This spring carries one line from an RJ45 plug blade to a circuit board. Take x rearward from the socket's front, y from the blade's middle plane and z up, in mm. The blade comes in from the front and lifts the spring from below. The free tip rests in a slot 0.6 wide whose floor is at z 0.62, from x 8.85 to 10.8. The other end passes an insulating plate, x 10.8 to 12.0, through a slot 0.42 x 0.36 at y -1.15, z 4.0, and then a 0.7 hole in the board, whose rear is at x 13.6, for soldering there. Earthed metal lies at x 2.1 in front and z 6.4 above; keep 0.6 away. Neighbouring springs stand at 1.02 pitch. The one at y -1.02 crosses under this one between x 5.2 and 6.6, to y 0.13, against crosstalk; its upper face falls there from z 4.84 to 4.13. At least 1 N is needed on the lowest plug, with 0.3 A continuous, and 3,000,000 pieces a year.

A straight beam is too stiff here. At 5.6 mm long, 0.5 wide and 0.4 thick, built in at its root, it would give 5 N/mm, and plugs vary in height. So I fold the spring into a hairpin: the beam, a bend, and a back 5.5 long that also flexes.

It is blanked from spring-hard phosphor bronze strip and formed, with gold on the beam. The inner bend radius is 1.15, nearly three times the thickness, and the strip widens to 0.6 round the bend, where it works hardest. That leaves 0.42 to the next hairpin. The top of the bend is at z 5.8, 0.6 below the metal.

The beam slopes down at 23.5 degrees to its rest. Between x 5.2 and 6.6 the back steps sideways by 1.15 to reach its slot. It passes 0.4 to 0.7 above the spring that crosses there. A shoulder 0.8 wide seats on the plate, and the tail narrows to 0.4 for the board's hole. I estimate 1.0 N on the lowest plug, to be tested.

The part in FreeCAD (millimetres):

```python
"""High contact."""

from math import cos, radians, sin

import FreeCAD as App
import Part
from FreeCAD import Vector

SIDES = (1, -1)
PITCH = 1.02
LOFT_Z = (2.25, 6.65)
CONTACT_T, CONTACT_W, HAIRPIN_W, TAIL_W, SHOULDER_W = 0.4, 0.5, 0.6, 0.4, 0.8
CONTACT_TIP, BEAM_ANGLE, BEAM_L = (9.05, 0.8), 23.5, 5.6  # a plug presses with 1.7 N, the lowest and shortest with 1.0
CROSS_X, CROSS_STEP = (5.2, 6.6), 1.15  # 1-2, 4-5 and 7-8 cross over just behind the hairpins, against the plug's crosstalk
TAIL_Z, BEND_R, SLOPE, SIDE_STEP = 4.0, 1.15, 16, -CROSS_STEP  # height of the tail, bend radius, slope of the back, side step
PLATE_X = 10.8
BOARD_X = (12.0, 13.6)
TAIL_OUT = 0.5
TAIL_END = BOARD_X[1] + TAIL_OUT


def polar(centre, radius, angle):
    return (centre[0] + radius * cos(radians(angle)), centre[1] + radius * sin(radians(angle)))


def edge_point(point, y):
    """A point of the edge view, x and z, at the given y."""
    return Vector(point[0], y, point[1])


def bend_centres():
    """Edge view: the centres of the bend in front of the tail and of the hairpin."""
    bend, beam, rise = BEND_R + CONTACT_T / 2, radians(BEAM_ANGLE), radians(SLOPE)
    hairpin_x = CONTACT_TIP[0] - BEAM_L * cos(beam) + bend * sin(beam)
    hairpin_z = CONTACT_TIP[1] + BEAM_L * sin(beam) + bend * cos(beam)
    back = (hairpin_z - TAIL_Z + bend * (2 * cos(rise) - 1)) / sin(rise)
    knee_x = hairpin_x + 2 * bend * sin(rise) + back * cos(rise)
    return (knee_x, TAIL_Z + bend), (hairpin_x, hairpin_z)


def contact_plan():
    """From above, tail to hairpin: x, the middle and the width. The shoulder seats on the carrier's plate."""
    tail = [(TAIL_END, TAIL_W / 2), (TAIL_END - 0.3, TAIL_W), (BOARD_X[0], TAIL_W), (BOARD_X[0] - 0.2, CONTACT_W), (PLATE_X, CONTACT_W),
            (PLATE_X, SHOULDER_W), (PLATE_X - 0.4, SHOULDER_W), (PLATE_X - 0.7, CONTACT_W), (CROSS_X[1], CONTACT_W)]
    return [(x, SIDE_STEP, width) for x, width in tail] + [(CROSS_X[0], 0, HAIRPIN_W)]


def make_contact():
    knee, hairpin = bend_centres()
    inner, outer = BEND_R, BEND_R + CONTACT_T
    knee_end = 270 - SLOPE
    top, end = 90 - SLOPE, 270 - BEAM_ANGLE
    plan = contact_plan() + [(0, 0, HAIRPIN_W)]

    bends = [(knee, inner, 270, knee_end), (hairpin, outer, top, end),
             (hairpin, inner, end, top), (knee, outer, knee_end, 270)]
    tail_top = edge_point((TAIL_END, TAIL_Z + CONTACT_T / 2), -2 * PITCH)
    tail_bottom = edge_point((TAIL_END, TAIL_Z - CONTACT_T / 2), -2 * PITCH)
    edges, last = [], tail_top
    for centre, radius, a, b in bends:
        start, middle, stop = [edge_point(polar(centre, radius, angle), -2 * PITCH) for angle in (a, (a + b) / 2, b)]
        edges += [Part.makeLine(last, start), Part.Arc(start, middle, stop).toShape()]
        last = stop
    edges += [Part.makeLine(last, tail_bottom), Part.makeLine(tail_bottom, tail_top)]
    strip = Part.Face(Part.Wire(edges)).extrude(Vector(0, 4 * PITCH, 0))

    points = [Vector(x, y + s * width / 2, 0) for s in SIDES for x, y, width in plan[::s]]
    outline = Part.Face(Part.makePolygon(points + points[:1])).extrude(Vector(0, 0, LOFT_Z[1]))

    # the beam that the plug lifts
    corners = [polar(hairpin, outer, end), polar(CONTACT_TIP, CONTACT_T / 2, end),
               polar(CONTACT_TIP, -CONTACT_T / 2, end), polar(hairpin, inner, end)]
    points = [edge_point(corner, -CONTACT_W / 2) for corner in corners]
    beam = Part.Face(Part.makePolygon(points + points[:1])).extrude(Vector(0, CONTACT_W, 0))

    return strip.common(outline).fuse(beam).removeSplitter()


result = make_contact()
Part.show(result)
```
